A toy dog's tail must wag about 15° each way, 1.5 times a second, about an upright axis. With heights over the floor, the two halves of a gearbox close round the axis with a 3.2 mm hole from 51.55 to 52.75 mm, over a 4.8 mm chamber that ends on the motor at 50.2 mm; the halves of the body's back close round it with a 4.2 mm hole at about 62 mm. A nylon rod with a 4.4 mm eye, 1.6 mm thick, comes up at a slant from a crank, moves 3.2 mm each way fore and aft at a height of 54.5 mm, and stays in a plane 12.4 mm to the left of the axis. With the tail held at mid-swing, it pulls with 13 N. The tail's core is a coil spring of 3.9 mm inside diameter, which leans back by 40° above the body; 200,000 a year.

One acetal moulding serves as bearing, arm and tail root. Acetal slides well in the plain moulded holes.

At the foot, a 3 mm neck turns in the gearbox's hole, and a 4.4 mm flange below it keeps the lever in. Higher up, a 6.4 mm collar cannot pass the 4.2 mm hole in the back, so a pulled tail meets a second catch.

The arm carries a 4.2 mm ball at 12.6 mm. Over the swing, the ball's distance from the middle plane varies between 12.2 and 12.6 mm, which centres it in the eye. The ball also lets the arm swing 15° out of square with the eye; a plain 4.2 mm pin would need a 4.8 mm hole for that, and would jam. The rod's slant only turns the eye round the ball. The arm runs 3.6 mm beyond it, so the rod cannot slip off. At 13 N the 3 mm arm sees 13 × 10.6/2.65 mm³ = 52 MPa at the shaft, a modest margin.

The spring is pushed over an 8 mm peg with three barbs. Shaft, peg and the ball's middle lie on a bent parting, and the barbs are only 0.15 mm high and can spring out of the mould, so no slide is needed.

The model, in build123d:

```python
"""Tail lever."""

import math
from build123d import *

HIP_Z = 40
TAIL_ARM_Z = 54.5
TAIL_ARM = 12.6
X = Vector(1, 0, 0)
TAIL_FUR = [(3.8, -9), (3.8, 0), (4.6, 9), (5.8, 18), (5.1, 23), (1.9, 27)]  # its inside, as (radius, length)
MOTOR_D = 20.4
CRANK_PIN_D = 4.2
TAIL_ARM_D, TAIL_ARM_TIP = 3, 3.6  # the arm runs on beyond its ball, so that the rod cannot come off
CASE_WALL = 1.1
CASE_TOP = HIP_Z + MOTOR_D / 2 + 0.05 + CASE_WALL
TAIL_SEAT = CASE_TOP + 1.5
TAIL_SHAFT_D, TAIL_FOOT_D, TAIL_FLANGE, TAIL_COLLAR, TAIL_KNEE, TAIL_LEAN, TAIL_PEG_L = 4, 3, (4.4, CASE_TOP - 0.95, CASE_TOP), (6.4, 59.6, 60.8), 66.5, 40, 8
TAIL_SPRING = dict(wire=0.55, outer=5, active_coils=20, free_length=TAIL_FUR[-1][1])
TAIL_BARBS = (2.6, 4.2, 5.8)


def rod(plane, d, start, end, draft=0.0):
    """A round solid along the plane's normal, d across at start; it narrows by draft toward end."""
    at = Plane(plane.origin + plane.z_dir * start, plane.x_dir, plane.z_dir * math.copysign(1, end - start))
    length = abs(end - start)
    return Solid.make_cone(d / 2, d / 2 - length * math.tan(math.radians(draft)), length, at) if draft else Solid.make_cylinder(d / 2, length, at)


def across(y, z):
    """The plane whose normal runs across the puppy through y, z."""
    return Plane((0, y, z), (0, 1, 0), (1, 0, 0))


def polar(radius, degrees):
    return radius * math.cos(math.radians(degrees)), radius * math.sin(math.radians(degrees))


TAIL_AXIS = Plane((0, 0, TAIL_KNEE), (1, 0, 0), (0, *polar(1, 90 - TAIL_LEAN)))

root = (TAIL_SPRING["outer"] - 2 * TAIL_SPRING["wire"] + 0.09) / 2
with BuildPart() as lever:
    add([rod(Plane.XY, *TAIL_FLANGE), rod(Plane.XY, TAIL_FOOT_D, TAIL_FLANGE[2], TAIL_SEAT), rod(Plane.XY, TAIL_SHAFT_D, TAIL_SEAT, TAIL_KNEE), rod(Plane.XY, *TAIL_COLLAR)])
    with Locations((0, 0, TAIL_KNEE)):
        Sphere(TAIL_SHAFT_D / 2 + 0.05, rotation=(0, 90, 0))
    with BuildSketch(Plane(TAIL_AXIS.origin, X, -TAIL_AXIS.y_dir)):  # the peg, with three barbs behind which the spring's coils drop
        barbs = [corner for z in TAIL_BARBS for corner in ((root, z), (root - 0.15, z + 0.8), (root, z + 0.8))]
        Polygon((0, 0), (root, 0), *barbs, (root, TAIL_PEG_L - 0.8), (root - 0.6, TAIL_PEG_L), (0, TAIL_PEG_L), align=None)
    revolve(axis=Axis(TAIL_AXIS.origin, TAIL_AXIS.z_dir))
    add(rod(across(0, TAIL_ARM_Z), TAIL_ARM_D, 0, TAIL_ARM + TAIL_ARM_TIP))
    with Locations((TAIL_ARM, 0, TAIL_ARM_Z)):
        Sphere(CRANK_PIN_D / 2, rotation=(0, 90, 0))

result = lever.part
```
